Above the door of a laboratory instrument, this part carries display and keys and covers the chassis in front, on top and on the right. Zero: door's middle (x), its face (y), bench (z); mm.

- Front plate: y 19, 3.4 holes at x ±160, z 325/415, open behind the display. Its flanges run rearward at z 436 and x 182, the latter with a gap at z 301–306 that is free down to x 180; a screw head reaches x 184.2 at y 31, z 410.
- Display: glass 84 x 62 at x -4, z 379, front y 1; board front y 10, holes x -40/32, z 338/420.
- Key board: front y 10, holes x 45, z 338/420 and x 58, z 379. Keys cover x 40–50, z 348–410, pressed with 3 N.
- Bezel, 109 x 76 x 1, bonded flush: x 0, z 379.
- Room: x -192 to 189, y 0 to 143, z 295 to 445.

Ethanol-wiped. 600 yearly; no sliding cores.

Display, keys and chassis all fasten from behind, which suits a moulding with bosses that opens in one direction. It is painted ABS with 2.5 mm walls and 0.6 degrees of draft.

The bezel lies in a recess of 109.4 x 76.4 mm, 1 mm deep. Inside it an opening of 99 x 66 mm lets glass and keys through with at least 1.5 mm to spare, and leaves a ledge 3.2 mm wide or more for the adhesive.

Seven bosses end at y 10 for the two boards. A pressed key pushes its board away from the bosses, but three screws share the 3 N. Four longer bosses end at the front plate. All are cored to 2.4 mm for tapping screws.

Top and right walls run back to y 137 over the chassis flanges; the left and lower walls stop at the plate. Where long and short walls meet, the edges lean by 3 degrees, so that the mould halves shut off without scraping.

The part in CadQuery (millimetres):

```python
"""Fascia."""

from math import radians, tan
import cadquery as cq

WIDTH = 435
HEIGHT = 445
RIGHT = 189
LEFT = RIGHT - WIDTH
WAIST = 295
GROOVE = 6
BROW = WAIST + GROOVE                   # lower edge of the fascia
HOOD = 137                              # depth of the front mouldings
WALL, DRAFT, CORNER = 2.5, 0.6, 3.5
SHUT_OFF = 3
BOSS, PILOT = 6, 2.4                    # for 2.9 tapping screws
SKIN = 1
FACE = 19
PANEL_Z, BEZEL_W, BEZEL_H = 379, 109, 76
SCREEN_X = -4
KEY_X = 45
PCB_Y = 10
PCB_EARS = 41
KEY_BOARD_HOLES = [(0, -PCB_EARS), (0, PCB_EARS), (13, 0)]

FASCIA_BOSSES = [(x, z) for x in (-160, 160) for z in (325, 415)]
DISPLAY_BOSSES = [(SCREEN_X + x, PANEL_Z + z) for x in (-36, 36) for z in (-PCB_EARS, PCB_EARS)]
KEY_BOSSES = [(KEY_X + x, PANEL_Z + z) for x, z in KEY_BOARD_HOLES]


def rounded(width, height, corner):
    return cq.Sketch().rect(width, height).vertices().fillet(corner).reset()


def drafted(x0, x1, z0, z1, front, corner=CORNER, angle=DRAFT):
    """A block from the mouldings' rear edge forward to y = front."""
    return (
        cq.Workplane("XZ", origin=((x0 + x1) / 2, HOOD, (z0 + z1) / 2))
        .placeSketch(rounded(x1 - x0, z1 - z0, corner))
        .extrude(HOOD - front, taper=angle)
    )


def chassis_room():
    """What the front mouldings leave free behind the front plate."""
    return drafted(LEFT + WALL, RIGHT - WALL, 0, HEIGHT - WALL, FACE, 1, SHUT_OFF)


def bosses(body, places, height):
    """Adds screw bosses that stand on the inside of the front wall."""
    spread = height * tan(radians(DRAFT))
    post = cq.Solid.makeCone(BOSS / 2 + spread, BOSS / 2, height)
    pilot = cq.Solid.makeCone(PILOT / 2 - spread, PILOT / 2, height)
    spots = cq.Workplane("ZX", origin=(0, WALL, 0)).pushPoints([(z, x) for x, z in places])
    return (
        body
        .union(spots.eachpoint(lambda loc: post.moved(loc), True))
        .cut(spots.eachpoint(lambda loc: pilot.moved(loc), True))
    )


def hood(x0, x1, z0, z1, screws):
    """A front moulding: a shell whose hidden walls run out behind the front plate as tapering returns."""
    cavity = (
        drafted(x0 + WALL, x1 - WALL, z0 + WALL, z1 - WALL, WALL, 2.6)
        .faces("<Y").edges().fillet(1)
    )
    body = (
        drafted(x0, x1, z0, z1, 0)
        .faces("<Y").edges().chamfer(1.2)
        .cut(cavity)
        .cut(chassis_room())
    )
    return bosses(body, screws, FACE - WALL)


FASCIA_BOX = (-RIGHT, RIGHT, BROW, HEIGHT)

bezel_recess = (
    cq.Workplane("XZ", origin=(0, 0, PANEL_Z))
    .placeSketch(rounded(BEZEL_W + 0.4, BEZEL_H + 0.4, 1.2))
    .extrude(-SKIN)
)
window = (
    cq.Workplane("XZ", origin=(2, 0, PANEL_Z))
    .placeSketch(rounded(BEZEL_W - 10, BEZEL_H - 10, 1))
    .extrude(-WALL)
)

fascia = hood(*FASCIA_BOX, FASCIA_BOSSES).cut(bezel_recess).cut(window)
fascia = bosses(fascia, DISPLAY_BOSSES + KEY_BOSSES, PCB_Y - WALL)

result = fascia
```
